A cold aluminium block for reagent vials, 172 mm square with 6 mm corner radii, is held at 15 °C in damp room air of up to 30 °C, and this part insulates the lowest 10 mm of its four sides so that they neither sweat nor draw much heat. Other insulation adjoins it above and below, and for service the block is lifted out, with its insulation but without its hose fitting, through a deck opening 188.4 mm square with 14 mm corner radii. A hose fitting, 9.2 mm over its corners, leaves the right side 28 mm behind the middle and 4.5 mm above the block's underside; 400 a year are needed.

Damp air must not reach the metal, so the material is closed-cell foam, bonded to the block. A flat ring can be cut from 10 mm sheet in one stroke of a steel-rule die, which is cheap to make and needs no finishing.

The inside follows the block: 172 mm square with 6 mm corners. The outside is 188 mm square with 14 mm corners, the most that passes the deck opening. That makes the ring 8 mm wide all round. With 15 degrees across it, about 0.035 x 0.0069 x 15 / 0.008 = 0.45 W comes in through these sides, which is little.

At the hose fitting the ring is cut through over 10 mm. The fitting then has 0.4 mm on each side, and the ring can be opened there and laid round the block. The small gap at the fitting is the one place that may still sweat.

The model, in CadQuery:

```python
"""Holder skirt. x points right, y to the rear and z up. The block's middle lies at x = 283, y = 200, and its underside at z = 148."""

import cadquery as cq

REAGENTS = (283, 200)
VIAL_PITCH = 28
HOLDER_HALF = 86
HOLDER_Z = (148, 178)
JACKET_T = 8
FOAM_T = 10


def rounded_block(half, radius):
    return (
        cq.Workplane("XY", origin=(*REAGENTS, HOLDER_Z[0]))
        .rect(2 * half, 2 * half)
        .extrude(FOAM_T)
        .edges("|Z")
        .fillet(radius)
    )


x, y = REAGENTS[0] + HOLDER_HALF, REAGENTS[1] + VIAL_PITCH
nipple_gap = cq.Workplane("XY", origin=(x, y, HOLDER_Z[0])).box(
    JACKET_T, 10, FOAM_T, centered=(False, True, False)
)

skirt = (
    rounded_block(HOLDER_HALF + JACKET_T, 6 + JACKET_T)
    .cut(rounded_block(HOLDER_HALF, 6))
    .cut(nipple_gap)  # for the nipple
)

result = skirt
```
